Design the tyre for the drive wheel of a household floor robot.

The wheel hub is ABS. Its rim is 59 mm across in the middle, 58.7 mm at the edges and 15 mm wide. The axle runs 35 mm above the floor. The wheel turns in a well with 36.6 mm of radius and, from the wheel's middle plane, 8.7 mm of room on the narrower side, at the top, where the wall's draft brings it closest.

Each wheel carries 13 N and drives with up to 0.45 N m. It must pull the robot over door sills of 15 mm and rug edges, and turn on the spot without marking wood floors. Someone may tread on the robot, which puts 250 N on the wheel.

The tyre must not creep round the rim. Yearly need: 120,000.

At 35 mm radius, 0.45 N m is 13 N of pull, as much as the wheel's load. Friction on a smooth edge won't always give that, so the tread needs blocks that hook onto a sill.

I mould TPE straight over the ABS hub. It bonds to the rim, so there is no stretched fit to creep and nothing to assemble. The tool parts on the middle plane.

The tyre is 70 mm across and 16 mm wide, which leaves 0.7 mm at the well's near side. Twenty grooves on each side, 2.3 mm deep at the shoulders and 2.5 mm near the middle, cut the tread into blocks. The two sides are staggered by half a pitch, so one side always has a block near the edge it climbs. A narrow rib along the middle stays uncut and keeps the wheel rolling evenly on hard floors.

About 2.9 mm of TPE remains under the grooves. The shoulders are bevelled and the tread slightly crowned, which eases turning on the spot.

The model, in FreeCAD:

```python
"""Tyre."""

import math

import FreeCAD as App
import Part
from FreeCAD import Vector

WHEEL_D = 70
WHEEL_W = 16


def turned(*points):
    """A section of (radius, height) revolved about z."""
    corners = [Vector(r, 0, z) for r, z in points]
    face = Part.Face(Part.makePolygon(corners + corners[:1]))
    return face.revolve(Vector(0, 0, 0), Vector(0, 0, 1), 360)


half, rim, r, blocks = WHEEL_W / 2, WHEEL_D / 2 - 5.5, WHEEL_D / 2, 20


def groove(way, draft=2):
    """A tread groove from outside the sidewall towards the middle, narrowing by the draft."""
    start, end = half + 1, 0.6
    slope = (2.3 - 1.4) / 3.8
    sections = []
    for z in (start, end):
        inset = (start - z) * math.tan(math.radians(draft))
        x1, x2 = r - 2.8 + inset, r + 1 - inset
        # half widths at the inner and outer ends, with the slanted sides moved in squarely
        y1, y2 = [1.4 + (x - (r - 2.8)) * slope - inset * math.hypot(1, slope) for x in (x1, x2)]
        corners = [Vector(x, y, way * z) for x, y in ((x1, -y1), (x2, -y2), (x2, y2), (x1, y1))]
        sections.append(Part.makePolygon(corners + corners[:1]))
    return Part.makeLoft(sections, True, True)


tyre = turned((rim - 0.15, -half + 0.5), (rim, 0), (rim - 0.15, half - 0.5), (rim + 0.5, half), (r - 1.6, half), (r - 0.4, half - 1.6), (r, 0), (r - 0.4, 1.6 - half), (r - 1.6, -half), (rim + 0.5, -half))
grooves = [
    groove(way).rotated(Vector(0, 0, 0), Vector(0, 0, 1), 360 / blocks * (k + 0.25 * way))
    for k in range(blocks)
    for way in (1, -1)
]

result = tyre.cut(grooves)
Part.show(result)
```
